This gear turns a servo's horn through ±90°. Datum: its underside, z = 0, in mm. 100,000 a year, greased.

- Driving pinion: 12 teeth, module 0.5, 20°, shift +0.3, 11.25 away, z 1.8 to 6.2. Stall torque here is 1.99 N·m.
- A 14.5 mm wheel turns on the pinion's axis, z 6.2 to 8.4.
- Bearings, 6 × 12 × 3: the lower at z 0 to 3, inner ring on a fixed post, 265 N; the upper at z 8.7 to 11.7, outer ring fixed, 240 N, removable by hand from above.
- Horn: 25-tooth spline, 5.9 outside, z 12.7 to 16.7, with an M3 screw.
- Sensor coupler, z 3.2 to 5.4: 5 × 3.6, its length in line with the pinion at mid-travel, gripped by its ends, free to shift 0.2 sideways. A gate stub up to 0.4 stands on one long side.
- Fixed stops at ±97° from the side opposite the pinion, which is mid-travel: faces at radius 6.1 and beyond, above z 6.1, offset 1.3 from the radius.

Teeth, spline, stop and coupler pocket would need many cutting operations. At 100,000 a year, metal injection moulding forms them together. The 16MnCr5 is then tapped, case-hardened and ground where the bearings fit.

With 45 teeth in the pair, this gear has 33, and a shift of -0.3. The teeth are 3.9 mm wide. The lower bearing's outer ring presses into a recess underneath, inside a 14.2 mm hub with a 1.1 mm wall. The upper journal is 6.002 mm, a push fit, and the 5.9 mm spline lets that bearing slide over it. Between them the shaft is 7.4 mm, clear of the passing wheel.

The lug is 2.6 mm wide and stands 2.8 mm above the teeth on the side that never meshes. The pocket grips the coupler's ends by 0.06 mm, and a groove in each long side clears the gate stub. Around the M3 thread, the spline's root sees about 76 MPa in torsion at stall.

CAD program (CadQuery, mm):

```python
"""Output gear."""

import math
import cadquery as cq

LENGTH = 40.5
OUTPUT_WHEEL = 0.5, 33, -0.3, 20  # module, teeth, shift, pressure angle
BACKLASH = 0.02  # taken off each tooth
END_PLAY, FACE_GAP = 0.1, 0.5  # at each thrust face, and between gears that overlap; with both at the ends of their float 0.2 or more is left
RING_PRESS = 0.005
PUSH_FIT = 0.002
LOWER_BUSH_Z = 23.8
FIRST_STUB_L = 1.2
SECOND_WHEEL_T = 1.3
OUTPUT_T = 3.9
FIRST_Z = LOWER_BUSH_Z + END_PLAY
SECOND_Z = FIRST_Z + FIRST_STUB_L + FACE_GAP
THIRD_Z = SECOND_Z + SECOND_WHEEL_T + FACE_GAP
BEARING_BORE, BEARING_D, BEARING_W, RING_T = 6, 12, 3, 0.8  # MR126
OUTPUT_Z = SECOND_Z
UPPER_BEARING_Z = 34.3
TIP_Z = 42.3
HUB_D, HUB_H, ABUTMENT_D = 14.2, THIRD_Z - OUTPUT_Z, 7.4
JOURNAL_D, RECESS_D = BEARING_BORE + PUSH_FIT, BEARING_D - RING_PRESS  # js5 and N7
RELIEF_H, RUN_OUT = 0.2, 0.35  # clear of the ring that doesn't bear; groove for the grinding wheel in each shoulder
SPLINE_TEETH, SPLINE_D, SPLINE_ROOT_D, SPLINE_L = 25, 5.9, 5.3, 4  # 25T servo horn spline
SPLINE_LAND, SPLINE_GAP = 0.1, 0.14  # at tip and root of its V serration
HORN_THREAD, HORN_THREAD_L, HORN_DRILL, HORN_DRILL_L = 3, 5.5, 2.5, 7.5  # M3 horn screw
LUG_W, LUG_TOP_Z = 2.6, 34.1  # the stop lug
COUPLER_L, COUPLER_W, COUPLER_H, COUPLER_R = 5, 3.6, 2.2, 0.3
COUPLER_GRIP, COUPLER_FLOAT = 0.06, 0.2
GATE_ROOM_W, GATE_ROOM = 1.8, 0.5  # a groove in each long side of the pocket clears the stub of the coupler's gate


def level(z):
    return cq.Workplane("XY", origin=(0, 0, z))


def tip_d(gear):
    module, count, shift, _ = gear
    return module * (count + 2 + 2 * shift)


def root_d(gear):
    module, count, shift, _ = gear
    return module * (count - 2.5 + 2 * shift)


def teeth(gear, z=0.0):
    """The outline of an involute gear with a tooth on +X."""
    module, count, shift, pressure_angle = gear
    pressure = math.radians(pressure_angle)
    pitch_r, root_r, tip_r = module * count / 2, root_d(gear) / 2, tip_d(gear) / 2
    base_r, foot_r, step = pitch_r * math.cos(pressure), root_r + 0.25 * module, 2 * math.pi / count
    thickness = module * (math.pi / 2 + 2 * shift * math.tan(pressure)) - BACKLASH
    involute = lambda angle: math.tan(angle) - angle
    half = lambda r: thickness / (2 * pitch_r) + involute(pressure) - involute(math.acos(min(base_r / r, 1)))
    point = lambda r, angle: (r * math.cos(angle), r * math.sin(angle))
    radii = [foot_r + (tip_r - foot_r) * k / 4 for k in range(5)]
    outline = level(z).moveTo(*point(foot_r, -half(foot_r)))
    for middle in (k * step for k in range(count)):
        rising, falling = ([point(r, middle + way * half(r)) for r in radii] for way in (-1, 1))
        outline = (
            outline.spline(rising[1:], includeCurrent=True)
            .threePointArc(point(tip_r, middle), falling[-1])
            .spline(falling[-2::-1], includeCurrent=True)
            .threePointArc(point(root_r, middle + step / 2), point(foot_r, middle + step - half(foot_r)))
        )
    return outline.close()


def serration(z):
    """The horn spline's outline: straight flanks, tooth and gap nearly alike."""
    step = 360 / SPLINE_TEETH
    tip, root = math.degrees(SPLINE_LAND / SPLINE_D), step / 2 - math.degrees(SPLINE_GAP / SPLINE_ROOT_D)
    tooth = (SPLINE_ROOT_D, -root), (SPLINE_D, -tip), (SPLINE_D, tip), (SPLINE_ROOT_D, root)
    points = [
        (d / 2 * math.cos(math.radians(k * step + angle)), d / 2 * math.sin(math.radians(k * step + angle)))
        for k in range(SPLINE_TEETH)
        for d, angle in tooth
    ]
    return level(z).polyline(points).close()


def turned(*points):
    """A solid turned about Z from a half section through points (diameter, z)."""
    return cq.Workplane("XZ").polyline([(d / 2, z) for d, z in points]).close().revolve(360, (0, 0, 0), (0, 1, 0))


def pocket(z, length, width):
    """A block with rounded corners, COUPLER_H high."""
    return level(z).rect(length, width).extrude(COUPLER_H).edges("|Z").fillet(COUPLER_R)


face_z, seat_z, top = HUB_H + OUTPUT_T, UPPER_BEARING_Z - OUTPUT_Z, TIP_Z - OUTPUT_Z
spline_z, shoulder_z = top - SPLINE_L, BEARING_W
room_z, race_d = shoulder_z + RELIEF_H, BEARING_D - 2 * RING_T
lug_h = LUG_TOP_Z - OUTPUT_Z - face_z

# it stands over the teeth that never mesh
lug = (
    level(face_z).circle(tip_d(OUTPUT_WHEEL) / 2).extrude(lug_h)
    .intersect(level(face_z).center(LENGTH / 2, 0).rect(LENGTH, LUG_W).extrude(lug_h))
)
# takes the coupler
socket = pocket(room_z, COUPLER_L - COUPLER_GRIP, COUPLER_W + 2 * COUPLER_FLOAT)
gate_room = pocket(room_z, GATE_ROOM_W, COUPLER_W + 2 * (COUPLER_FLOAT + GATE_ROOM))

shaft = turned(
    (0, 0), (HUB_D, 0), (HUB_D, face_z), (ABUTMENT_D, face_z), (ABUTMENT_D, seat_z),
    (JOURNAL_D + 2 * RUN_OUT, seat_z), (JOURNAL_D + RUN_OUT, seat_z - RELIEF_H), (JOURNAL_D, seat_z - RELIEF_H),
    (JOURNAL_D, spline_z - 0.3), (SPLINE_D, spline_z), (0, spline_z),
)
lead_in = turned((SPLINE_D + 0.2, top - 0.35), (SPLINE_D + 0.2, top), (SPLINE_D - 0.5, top))  # lead-in for the horn
recess = turned(
    (0, 0), (RECESS_D + 0.6, 0), (RECESS_D, 0.3), (RECESS_D, room_z), (RECESS_D - RUN_OUT, room_z),
    (RECESS_D - 2 * RUN_OUT, shoulder_z), (race_d, shoulder_z), (race_d, room_z), (0, room_z),
)
horn_hole = turned(
    (0, top), (0, top - HORN_DRILL_L - 0.45), (HORN_DRILL, top - HORN_DRILL_L), (HORN_DRILL, top - HORN_THREAD_L),
    (HORN_THREAD, top - HORN_THREAD_L), (HORN_THREAD, top - 0.2), (HORN_THREAD + 0.4, top),
)

gear = (
    teeth(OUTPUT_WHEEL, HUB_H).extrude(OUTPUT_T)
    .union(shaft)
    .edges("%CIRCLE")
    .filter(lambda e: abs(e.Center().z - face_z) < 1e-4 and abs(2 * e.radius() - ABUTMENT_D) < 1e-3)
    .fillet(0.5)
    .union(lug)
    .union(serration(spline_z).extrude(SPLINE_L))
    .cut(lead_in)
    .cut(recess)
    .cut(socket)
)
# the mouth of the socket
gear = (
    gear.edges(cq.selectors.BoxSelector(
        (-COUPLER_L / 2 - 0.1, -COUPLER_L / 2, room_z - 0.01), (COUPLER_L / 2 + 0.1, COUPLER_L / 2, room_z + 0.01), boundingbox=True))
    .chamfer(0.3)
    .cut(gate_room)
    .cut(horn_hole)
)

result = gear
```
